In the friction hinge of a drone's folding arm, this part passes a spring force of 1 kN from a 10 mm sleeve to a fibre washer of 15 mm outside diameter that turns with the arm. It must not turn itself, though the washer drags it with about 2 N m, and it must stay free to move along the 6 mm hinge pin as the washer wears. The gap between washer and fork is 1.7 mm wide. With the pin's axis as datum, the fixed block above has a blind hole 4.5 mm in diameter and 4 mm deep, opening downward 11 mm above the pin and 13 mm to one side; along the pin, the hole's axis lies 0.75 mm from the washer's face, on the fork's side. Dust and spray reach the hinge. The yearly need is 1,200.

A flat plate fits the 1.7 mm gap, so I cut it from 1.5 mm stainless 304 by laser and tumble off the burrs. That leaves 0.2 mm for movement along the pin. Stainless gives the fibre a rubbing face that does not rust, and needs no coating that would wear away.

The disc is 15 mm across to back the whole washer, with a 6.3 mm hole that slides on the pin. An arm rises from it to a tab 3.5 mm wide, which enters the block's hole by 3.5 mm. The tab's corners measure 3.8 mm across, so it goes into the 4.5 mm hole with play. Some 12.5 mm above the pin, 2 N m becomes 160 N on the tab, or 30 MPa in shear. The shoulder beside the tab stays 0.5 mm below the block, so the plate never jams against it.

The model, in OpenSCAD:

```openscad
// Thrust plate. About the hinge pin; y points up, to the tab that stands in the block.

$fn = 96;

BEAM_H = 30;
PIN_DROP = 26;
FOLD_WASHER = [15, 6.2, 1];
THRUST_T = 1.5;
THRUST_HOLE = 6.3;
THRUST_TAB = [3.5, 3.5];
THRUST_TAB_X = -13;
THRUST_FILLET = 0.8;
eps = 0.01;

function polar(r, angle) = [r * cos(angle), r * sin(angle)];

r = FOLD_WASHER[0] / 2;
w = THRUST_TAB[0];
high = THRUST_TAB[1];
x = THRUST_TAB_X;
shoulder = PIN_DROP - BEAM_H / 2 - 0.5;

// Tab with rounded top corners, rooted in the arm
module tab() {
    hull() {
        translate([x - w / 2, shoulder - 1])
            square([w, 1]);
        for (side = [-1, 1])
            translate([x + side * (w / 2 - THRUST_FILLET), shoulder + 0.5 + high - THRUST_FILLET])
                circle(THRUST_FILLET);
    }
}

// Fillet in the corner between tab and shoulder
module shoulder_fillet() {
    translate([x + w / 2, shoulder])
        difference() {
            translate([-eps, -eps])
                square(THRUST_FILLET + eps);
            translate([THRUST_FILLET, THRUST_FILLET])
                circle(THRUST_FILLET);
        }
}

module outline() {
    difference() {
        union() {
            circle(r);
            polygon([
                [0, 0],
                [0, r],
                [x + w / 2 + 2, shoulder],
                [x - w / 2, shoulder],
                [x - w / 2, shoulder - 2],
                polar(r, 220)
            ]);
            tab();
            shoulder_fillet();
        }
        circle(THRUST_HOLE / 2);
    }
}

linear_extrude(THRUST_T)
    outline();
```
